Connects a servo valve to the hydraulic cylinder that drives a die casting plunger. Datum: the centre of the cylinder's flat cap; x right, y back, z up.

- Cap: 18 mm port at the datum; four tapped M10 holes at (±26, ±26).
- Valve: ISO 4401 size 07, 11.6 kg, lying on top with its length along y. Ports: A (0, 93.3), P (-41.3, 109.2), T (-41.3, 77.5), B (0, 125.1). Its pilot stage is fed and drained from within, so ports X and Y need no drillings.
- A feeds the cap. B isn't used and must end blind.
- The pressure hose, G3/4, comes from the left. The return hose, G3/4, leaves to the right.
- 73 bar; 460 L/min for about 16 ms in each shot.
- It rides on a carriage that moves 12 mm every cycle.
- Seal to the cap: O-ring 18 x 2.5.
- 20 a year.

Port A sits 93 mm behind the cap port, so the core of this part is one passage between them. An 18 mm gallery runs 16 mm above the cap, drilled 150 mm deep from the front and closed with a G1/2 plug. A drops 54 mm into it. At 460 L/min the oil runs at 30 m/s there, which I accept for 16 ms.

P and T meet cross bores from the left and right, at heights of 36 and 38 mm. That leaves 6 mm of metal between the return bore and the gallery below it, and 4.5 mm where it passes A. B stops after 10 mm.

Two 4 mm holes, 8 mm deep, in the top at (-55.6, 135.8) and (14.3, 77.5) take the locating pins of size 07. Without them the valve would stand on its pins and couldn't seal.

C45 suits these thin walls and the threads under a heavy valve. The block is 120 x 230 x 70 mm, faced on all sides and drilled from five. The cap screws are sunk to a 30 mm grip, so their heads lie below the valve. A recess 1.9 mm deep takes the O-ring.

The model, in CadQuery:

```python
"""Servo block."""

import cadquery as cq

CLEAR = {3: 3.4, 4: 4.5, 5: 5.5, 6: 6.6, 8: 9, 10: 11, 12: 13.5, 16: 17.5}  # clearance holes
COUNTERBORE = {4: 8, 5: 10, 6: 11, 8: 15, 10: 18, 12: 20, 16: 26}
G12 = 20.96
G34 = 26.44
O_RING, O_RING_CORD, O_RING_SEAT = 18, 2.5, 1.9  # bore, cord, depth of its recess

NG16_BOLTS = [(x, y) for x in (-50.8, 50.8) for y in (-34.95, 34.95)]  # ISO 4401 size 07
NG16_SMALL_BOLTS = [(-16.7, 36.55), (-0.8, -36.55)]
NG16_PINS = [(25.8, 34.95), (-32.5, -34.95)]  # they locate the valve
NG16_PORTS = {"P": (-0.8, 20.65), "A": (-16.7, -20.65), "B": (15.1, -20.65), "T": (-32.5, 20.65)}
NG16_PORT, SERVO_GRIP = 17.5, 30
SERVO_VALVE = cq.Workplane(cq.Plane((NG16_PORTS["A"][1], 110, 70), xDir=(0, 1, 0), normal=(0, 0, 1)))
SERVO_INLET = cq.Workplane("ZY", origin=(-75, 110, 36))
SERVO_PLUG = cq.Workplane("XZ", origin=(0, -45, 16))
SERVO_RETURN = cq.Workplane("YZ", origin=(45, 73, 38))
CYLINDER_PORT = cq.Workplane(cq.Plane((0, 0, 0), xDir=(1, 0, 0), normal=(0, 0, -1)))


def make_servo_block():
    # leads the servo valve's port A to the cylinder's cap; B ends blind
    piece = cq.Workplane("XY").box(120, 230, 70, centered=False).translate((-75, -45, 0))
    piece = (
        piece.copyWorkplane(cq.Workplane("XY", origin=(0, 0, 70)))
        .rect(52, 52, forConstruction=True)
        .vertices()
        .cboreHole(CLEAR[10], COUNTERBORE[10], 70 - SERVO_GRIP)
    )
    for d, bolts, depth in ((10, NG16_BOLTS, 21), (6, NG16_SMALL_BOLTS, 15)):
        piece = piece.copyWorkplane(SERVO_VALVE).pushPoints(bolts).hole(d, depth)
    piece = piece.copyWorkplane(SERVO_VALVE).pushPoints(NG16_PINS).hole(4, 8)
    for name, depth in (("P", 46), ("A", 54), ("B", 10), ("T", 42)):
        piece = piece.copyWorkplane(SERVO_VALVE).pushPoints([NG16_PORTS[name]]).hole(NG16_PORT, depth)
    piece = (
        piece.copyWorkplane(CYLINDER_PORT)
        .pushPoints([(0, 0)])
        .cboreHole(NG16_PORT, O_RING + 2 * O_RING_CORD, O_RING_SEAT, 16)
    )
    piece = port_drilling(piece, SERVO_PLUG, G12, 18, 150)
    piece = port_drilling(piece, SERVO_INLET, G34, 19, 34)
    piece = port_drilling(piece, SERVO_RETURN, G34, 14, 86)
    return piece


def port_drilling(piece, mouth, thread, d, depth):
    """An ISO 1179 port and the drilling behind it."""
    return piece.copyWorkplane(mouth).pushPoints([(0, 0)]).cboreHole(d, thread, {G12: 20, G34: 22}[thread], depth)


result = make_servo_block()
```
